- Guides and carries the edges of two washable dust filters in an air conditioner, and closes the gap between or beside them. Three per unit, 900,000 a year.
- Depths are from the wall, heights from the unit's underside.
- Each filter's underside stands upright at depth 208.2 mm, turns a 50 mm corner, and runs back at height 251.2 mm to depth 9 mm. Its edge is 4 mm from the rail's mid-plane. The user pushes it in from the front, until its foot drops onto a sill 4 mm deep at height 84.
- Above is a casing top 3.3 mm thick. Its outer face is at height 285 at the wall and falls 4.4 degrees forward. It has two windows, 2 mm across and 4 mm deep, centred at depths 13.9 and 194.1.
- Below, the coil's highest corner is at depth 121, height 245. Its front face is at depth 184. Its end plates rise past the tracks of the two outer rails, 8.7 mm from their mid-planes.
- Load: a filter of about 40 g and light suction. Dusty, sometimes damp air.

The filter's own path gives the shape: a track that follows its underside up the front, round the corner and back. At 17 mm wide it reaches 4.5 mm under each filter edge, enough to carry it and to close the gap. It can't be wider: the outer rails clear the coil's end plates by only 0.2 mm. It is 1.8 mm thick, so it passes more than 4 mm above the coil. The upright leg also stops the filter when it is home, with a rib behind to stiffen it, 14 mm deep from the track's front. The leg hangs 134 mm below the web, and with a rib only 6 mm deep its second moment is 74 mm⁴. A push of 5 N at the filter's foot, shared by two rails, then bends it 2.5 x 134³ / (3 x 1400 x 74) = 19 mm, and the foot misses its 4 mm sill. The 14 mm rib gives about 900 mm⁴ and 1.6 mm, and still clears the coil by about 10 mm.

A web on the mid-plane fills the height up to the casing's top and ends in two barbed tabs, which snap through the windows without screws. Each tab is 3 mm thick, free over about 13 mm, and bends 0.7 mm to pass: 1.5 x 3 x 0.7 / 13² gives a strain of 1.9 %, which polypropylene takes easily. It also lets the filters slide well. The piece is moulded across its width, with the track drafted to both sides of the web.

The model, in CadQuery:

```python
"""Filter rail. A track under the filters' edges: it leads their tails up over the coil, stops them at home and closes the gaps beside them."""

import math
import cadquery as cq

HEIGHT = 285
DEPTH = 233
DRAFT = 0.6
CASING_WALL = 3.3
TOP_FALL = 4.4
FILTER_Y = -208.2
FILTER_Z = 251.2
FILTER_R = 50
FILTER_BACK = -9
RAIL_W = 17
RAIL_T = 1.8
RAIL_FOOT = 91
RAIL_TABS = (-196, -12)


def roof_z(y, inset=0):
    return HEIGHT + y * math.tan(math.radians(TOP_FALL)) - inset


back, front = FILTER_BACK - 0.3, RAIL_TABS[0] - 6


def track(outer, inner, rear, foot=RAIL_FOOT):
    y, z = FILTER_Y + FILTER_R, FILTER_Z - FILTER_R  # centre of the bend
    ro, ri = FILTER_R - outer, FILTER_R - inner
    k = math.sqrt(0.5)
    return (
        cq.Workplane("YZ")
        .moveTo(y - ro, foot)
        .lineTo(y - ro, z)
        .threePointArc((y - k * ro, z + k * ro), (y, z + ro))
        .lineTo(rear, z + ro)
        .lineTo(rear, z + ri)
        .lineTo(y, z + ri)
        .threePointArc((y - k * ri, z + k * ri), (y - ri, z))
        .lineTo(y - ri, foot)
        .close()
    )


# the track is widest in the middle and drafted towards both sides
inset = RAIL_W / 2 * math.tan(math.radians(DRAFT))
middle = track(0, RAIL_T, back).val()
side = track(inset, RAIL_T - inset, back - inset, RAIL_FOOT + inset).val()
rail = cq.Workplane(
    obj=cq.Solid.makeLoft(
        [side.translate(cq.Vector(-RAIL_W / 2, 0, 0)), middle, side.translate(cq.Vector(RAIL_W / 2, 0, 0))],
        True,
    )
)

# a web with a rib behind the upright leg; it hangs under the casing's top by two barbed tabs
rib = (
    track(RAIL_T / 2, 14, back)  # deep enough to stop the filter's foot over its sill
    .extrude(RAIL_T / 2, both=True)
    .intersect(
        cq.Workplane("XY", origin=(0, -DEPTH, 0))
        .box(RAIL_W, DEPTH + front + 12, HEIGHT, centered=(True, False, False))
    )
)
web = (
    cq.Workplane("YZ")
    .polyline([(front, 220), (back, 220)] + [(y, roof_z(y, CASING_WALL + 0.05)) for y in (back, front)])
    .close()
    .extrude(RAIL_T / 2, both=True)
    .cut(track(RAIL_T / 2, FILTER_R - 1, 0).extrude(RAIL_W / 2, both=True))
    .union(rib)
)
for s, y in zip((-1, 1), RAIL_TABS):
    z = roof_z(y + s * 0.4) + 0.1
    slot = (
        cq.Workplane("YZ")
        .polyline([(y + s * u, z + v) for u, v in ((1.2, -13), (1.2, 0), (-4.2, 0), (-4.2, -13))])
        .close()
        .extrude(RAIL_W / 2, both=True)
    )
    tab = (
        cq.Workplane("YZ")
        .polyline([(y + s * u, z + v) for u, v in ((0, -14), (0, 0), (0.8, 0), (0.8, 0.5), (-0.4, 2.4), (-3, 2.4), (-3, -14))])
        .close()
        .extrude(RAIL_T / 2, both=True)
    )
    web = web.cut(slot).union(tab)

result = rail.union(web)
```
